Keyboard tray for a 1U rack drawer, 2,000 a year. Datum: centreline x, ear front y, unit's underside z, stowed.

- Slides: x ±172 to ±199, ending at y 536; tops at z 12.1, on the moving member only, x ±179 to ±192; M3 at x ±185.5, y 60, 250, 420, 500, 522. Their spacing varies by 1 mm. Travel 400 forward.
- Keyboard: 339 wide, underside z 4.5; M3 at x ±150, y 110, 215.
- Handle on z 4.5, stepping down in front of the tray at y 0 with a 0.5 mm radius in the corner: screws at y 7.5, x 0, ±95, ±150.
- Deck posts down to z 4.5: M3 at (±155, 45), (±155, 260), (±110, 445).
- Springs on z 4.5: screws at x ±155, y 332, 342; their 10 mm noses hang through at y 380 to 405.
- Screen carrier: rear face y 466, lower edge z 20. Pulling the tray must bring it along.
- Cable arm: M3 pivot at (-135, 480), z 4.5; cable tie at (-140, 440). Stowed, the arm lies folded behind the carrier within x ±142, and its elbow hangs down to z 4.1.

Hands lean with 100 N on the handle's front edge, at y -42.

The slides' tops are 7.6 mm higher than the keyboard's seat, so the tray is a trough. Its floor lies at z 3.3 to 4.5, its walls at x ±171 stand 1 mm inside the slides, and its wings lie on top of them. It is 1.2 mm DC01, punched, folded, brushed and powder-coated.

Leaning hands are the main load. Walls and wings run the full length of the slides, to y 536, so that with the tray 400 mm out the last three screws on each side are still behind the rack's front. The floor between them is cut away behind the carrier, except for a tab with a tapped collar for the cable arm.

The wing holes are slots 5.4 x 3.4 mm, so the slides find their own spacing before the screws are tightened. At the rear a flange 220 mm wide stands 1 mm behind the carrier and overlaps it by 4 mm in height. Screws from below are countersunk.

The model, in FreeCAD:

```python
"""Tray. Its walls and wings run on to the slides' ends, so that right out they still reach 136 behind the ears' front."""

import math

import FreeCAD as App
import Part
from FreeCAD import Vector

SIDES = (1, -1)


def paired(*points):
    """Points on the right side, then their mirror images on the left."""
    return [(s * x, y) for s in SIDES for x, y in points]


THIN = 1.2
WALL = 2
M3 = 3
CLEAR = 3.4
SINK = 5
LONG_POST = 12
EDGE_BREAK = 0.2
ROOT = WALL / 4
FRAME_LOW = 0.5
FRAME_THICK = 2
LEG_Y = (6, 538)
TRAY_SLIDE = dict(deep=9.6, end=536, strokes=(200, 200))
TRAY_SLIDE_X = 185.5
TRAY_INNER_Y = (60, 250, 420, 500, 522)
CARRIER_LOW = 20
CARRIER_END = 466
DECK_TOP = 16.5
FLOOR_TOP = DECK_TOP - LONG_POST
TRAY_LOW, TRAY_HALF, WING_X, WING_Z = FLOOR_TOP - THIN, 171, 199, FRAME_LOW + FRAME_THICK + TRAY_SLIDE["deep"]
LEAF_X = 155
LEAF_WIDE = 10
LEAF_NOSE = 25
LEAF_HOLES = (-63, -73)
LEAF_Y = LEG_Y[0] + sum(TRAY_SLIDE["strokes"]) - 1
PIVOT_Y = (480, 523)
PIVOTS = [(-135, FLOOR_TOP), (-172, 29)]  # x and seat of the keyboard's arm and of the screen's
TRAY_TIE = (-140, 440)
WING_SCREWS = paired(*[(TRAY_SLIDE_X, y) for y in TRAY_INNER_Y])
DECK_SCREWS = paired((155, 45), (155, 260), (110, 445))
KEYBOARD_SCREWS = paired((150, 110), (150, 215))
GRIP_SCREWS = [(x, 7.5) for x in (-150, -95, 0, 95, 150)]
LEAF_SCREWS = paired(*[(LEAF_X, LEAF_Y + y) for y in LEAF_HOLES])


def block(x0, x1, y0, y1, z0, z1):
    return Part.makeBox(x1 - x0, y1 - y0, z1 - z0, Vector(x0, y0, z0))


def rounded_face(corners):
    """Face through square corners, given as (point, radius); radius 0 leaves a corner sharp."""
    bends = []
    for i, (corner, radius) in enumerate(corners):
        before = (corners[i - 1][0] - corner).normalize() * radius
        after = (corners[(i + 1) % len(corners)][0] - corner).normalize() * radius
        middle = corner + (before + after) * (1 - math.sqrt(0.5))
        bends.append((corner + before, middle, corner + after))
    edges = []
    for i, (start, middle, stop) in enumerate(bends):
        if corners[i][1] > 0:
            edges.append(Part.Arc(start, middle, stop).toShape())
        edges.append(Part.LineSegment(stop, bends[(i + 1) % len(bends)][0]).toShape())
    return Part.Face(Part.Wire(edges))


def slot(x, y, z, length, width, height):
    """Upright slot cutter, long in x and centred on x, y."""
    r = width / 2
    h = length / 2 - r
    a, b = Vector(x - h, y - r, z), Vector(x + h, y - r, z)
    c, d = Vector(x + h, y + r, z), Vector(x - h, y + r, z)
    outline = Part.Wire(
        [
            Part.LineSegment(a, b).toShape(),
            Part.Arc(b, Vector(x + h + r, y, z), c).toShape(),
            Part.LineSegment(c, d).toShape(),
            Part.Arc(d, Vector(x - h - r, y, z), a).toShape(),
        ]
    )
    return Part.Face(outline).extrude(Vector(0, 0, height))


def break_outline(body, size):
    """Chamfers a panel's outline, as the deburring brushes leave it."""
    wedges = []
    for edge in body.Edges:
        middle = edge.valueAt((edge.FirstParameter + edge.LastParameter) / 2)
        faces = body.ancestorsOfType(edge, Part.Face)
        normals = [face.normalAt(*face.Surface.parameter(middle)) for face in faces]
        a, b = normals[0], normals[-1]
        if edge.Length > FRAME_THICK + 0.1 and a.getAngle(b) > math.radians(25):
            points = [middle + way * size for way in (a + b, a - b * 2, b - a * 2)]
            section = Part.makePolygon(points + points[:1])
            wedges.append(Part.Wire([edge]).makePipeShell([section], True, False))
    return body.cut(wedges).removeSplitter()


(x, seat), end, tail = PIVOTS[0], CARRIER_END + 1, 150
flat = end - THIN
front = ROOT + 0.1
inner, outer = THIN, 2 * THIN  # radii of the bends

# floor, walls and wings
right = [
    (TRAY_HALF, TRAY_LOW, outer),
    (TRAY_HALF, WING_Z, inner),
    (WING_X, WING_Z, 0),
    (WING_X, WING_Z + THIN, 0),
    (TRAY_HALF - THIN, WING_Z + THIN, outer),
    (TRAY_HALF - THIN, FLOOR_TOP, inner),
]
left = [(-u, v, r) for u, v, r in reversed(right)]
profile = rounded_face([(Vector(u, front, v), r) for u, v, r in right + left])
tray = profile.extrude(Vector(0, TRAY_SLIDE["end"] - front, 0))
tray = tray.cut(block(-tail, tail, flat, TRAY_SLIDE["end"] + 1, TRAY_LOW - 1, FLOOR_TOP + 1))

# stands behind the carrier, so that pulling the tray brings it along
profile = rounded_face(
    [
        (Vector(-110, flat - 5, TRAY_LOW), 0),
        (Vector(-110, end + THIN, TRAY_LOW), outer),
        (Vector(-110, end + THIN, CARRIER_LOW + 4), 0),
        (Vector(-110, end, CARRIER_LOW + 4), 0),
        (Vector(-110, end, FLOOR_TOP), inner),
        (Vector(-110, flat - 5, FLOOR_TOP), 0),
    ]
)
upstand = profile.extrude(Vector(220, 0, 0))
tray = tray.fuse(upstand).removeSplitter()
tray = tray.fuse(block(x - 9, x + 9, flat - 5, PIVOT_Y[0] + 7, TRAY_LOW, seat)).removeSplitter()
tray = break_outline(tray, EDGE_BREAK)

for s in SIDES:
    tray = tray.cut(
        block(
            s * LEAF_X - LEAF_WIDE / 2 - 0.5,
            s * LEAF_X + LEAF_WIDE / 2 + 0.5,
            LEAF_Y - LEAF_NOSE - 1,
            LEAF_Y + 1.5,
            TRAY_LOW - 1,
            FLOOR_TOP + 1,
        )
    )

# the slides find their own pitch before these screws are tightened
slots = [slot(u, v, WING_Z - 1, CLEAR + 2, CLEAR, THIN + 2) for u, v in WING_SCREWS]
tray = tray.cut(slots)

openings = [
    edge
    for face in tray.Faces
    for wire in face.Wires
    if not wire.isSame(face.OuterWire)
    for edge in wire.Edges
]
tray = tray.makeChamfer(EDGE_BREAK, openings)

# drawn and tapped hole for the keyboard's arm
collar = Part.makeCylinder((M3 + THIN) / 2, 1.1, Vector(x, PIVOT_Y[0], TRAY_LOW - 1.1))
tray = tray.fuse(collar)
holes = [Part.makeCylinder(M3 / 2, THIN + 3, Vector(x, PIVOT_Y[0], TRAY_LOW - 2))]
for s in SIDES:  # for the harness's tie
    holes.append(Part.makeCylinder(2, THIN + 2, Vector(TRAY_TIE[0] + s * 4, TRAY_TIE[1], TRAY_LOW - 1)))
tray = tray.cut(holes)

# screws from below
screws = []
for u, v in DECK_SCREWS + KEYBOARD_SCREWS + GRIP_SCREWS + LEAF_SCREWS:
    place = Vector(u, v, TRAY_LOW)
    shank = Part.makeCylinder(CLEAR / 2, 3, place)
    screws.append(shank.fuse(Part.makeCone(SINK / 2, 0, SINK / 2, place)))
tray = tray.cut(screws).removeSplitter()

result = tray
Part.show(result)
```
